- Turns a rover's rear axle: a nut on a steering screw pushes it, and it turns the king pin 10° each way.
- King pin: seat 14.96 mm across and 29.5 mm long above a shoulder, with a 5 × 5 × 28 key. A nut and a 21 mm washer clamp from above.
- Screw axis: 70 mm from the pivot, square to the lever at mid travel, 1.3 mm below the shoulder.
- The nut has a 6 mm pin above and below, each standing from 13 to 19 mm from the screw axis. Its body fills 13 mm above and below the axis, and a wing 10 mm high reaches in to 45 mm from the pivot.
- The king pin rocks, which lifts and drops the lever's end by about 1 mm.
- Below: a plate 21 mm under the screw axis, and a sensor from 79 mm outward. Round the pivot, a housing 28 mm across rises from the plate to 1.3 mm under the shoulder, the flange of its bush, 26 mm across, lies on it and reaches to 0.3 mm under the shoulder, and screw heads 2.8 mm high on the plate reach out to 26 mm.
- Beside: the screw's supports, 28.3 mm to each side of the lever's middle at mid travel.
- Thrust: 870 N at worst, over both pins.
- Snow, −40 °C. One a year.

The push must pass through the screw's axis or the nut will cock, so the lever ends in a fork with a slot for each pin. The cheeks are 4.5 mm thick and start 14.5 mm from the axis. That leaves 1.5 mm to the nut for the rocking, and 2 mm between the lower cheek and the plate.

The slots are 6.1 mm wide and open at the end, because the pins move outward to 71 mm at full lock. The fork ends at 75.5 mm and still clears the sensor when turned.

The torque is 870 × 0.07 = 61 N m. The key presses with 8.1 kN on about 23 × 2 mm, 177 MPa, so I choose 7075-T6. The side view is milled from solid, 22 mm wide, with 5.5 mm radii in the corners. The hub is 30 mm high, 0.5 mm more than its seat, so the washer clamps the tiller and not the pin.

The model, in build123d:

```python
"""Tiller. Keyed on the king pin. Its fork takes the nut's pins above and below the screw, so that the thrust can't cock the nut."""

from build123d import *

AXLE_Z = 340
THICK_T = 4
BREAK = 0.5
RAIL = 25
RAIL_Z = AXLE_Z + 89
AXLE_D = 15
KEYS = {15: (5, 3, 9.8), 17: (5, 3, 10.8), 20: (6, 3.5, 12.8)}
BEAM_Z = AXLE_Z + 62
KING_FLANGE_T = 10
PIVOT_PLAY = 0.3
BUSH = (18.15, 20, 17, 26, 1)
PIVOT_L = 66
TILLER_W = 22
TILLER_H = 30
TILLER_HUB = 15
TILLER_TIP = 75.5
TILLER_FILLET = 5.5
FORK_WEB, FORK_CHEEK, FORK_SLOT_X, FORK_SLOT_W = (29, 41), (14.5, 19), 66, 6.1  # x of the web; the cheeks from the screw's axis, clear of the nut when the king pin rocks
LEAD_H = 21
RAIL_TOP = RAIL_Z + RAIL
STEER_PLATE_TOP = RAIL_TOP + THICK_T
LEAD_Z = STEER_PLATE_TOP + LEAD_H
PIVOT_Z = BEAM_Z + KING_FLANGE_T + BUSH[4]
TILLER_Z = PIVOT_Z + PIVOT_L + BUSH[4] + PIVOT_PLAY
BASE = (Align.CENTER, Align.CENTER, Align.MIN)


def keyway(bore):
    """Its section, on the +x side of a bore."""
    wide, _, reach = KEYS[bore]
    with BuildSketch() as section:
        Rectangle(reach, wide, align=(Align.MIN, Align.CENTER))
    return section.sketch


FORK_Z = LEAD_Z - TILLER_Z

(back, throat), (near, far) = FORK_WEB, FORK_CHEEK
hollows = [(back, 0), (throat, FORK_Z - near), (throat, FORK_Z + near), (throat, FORK_Z + far)]
with BuildPart() as tiller:
    with BuildSketch(Plane.XZ) as side:
        Polygon((-TILLER_W / 2, 0), hollows[0], (back, FORK_Z - far), (TILLER_TIP, FORK_Z - far), (TILLER_TIP, FORK_Z - near), *hollows[1:3], (TILLER_TIP, FORK_Z + near),
                (TILLER_TIP, FORK_Z + far), hollows[3], (TILLER_HUB, TILLER_H), (-TILLER_W / 2, TILLER_H), align=None)
        fillet([corner for corner in side.vertices() if any((Vector(corner) - Vector(hollow)).length < 0.1 for hollow in hollows)], TILLER_FILLET)
    extrude(amount=TILLER_W / 2, both=True)
    Hole(AXLE_D / 2)
    Cone(AXLE_D / 2 + BREAK, AXLE_D / 2, BREAK, align=BASE, mode=Mode.SUBTRACT)
    extrude(keyway(AXLE_D), TILLER_H, mode=Mode.SUBTRACT)
    with Locations((FORK_SLOT_X, 0, FORK_Z)):
        Box(TILLER_W, FORK_SLOT_W, 3 * far, align=(Align.MIN, Align.CENTER, Align.CENTER), mode=Mode.SUBTRACT)

result = tiller.part
```
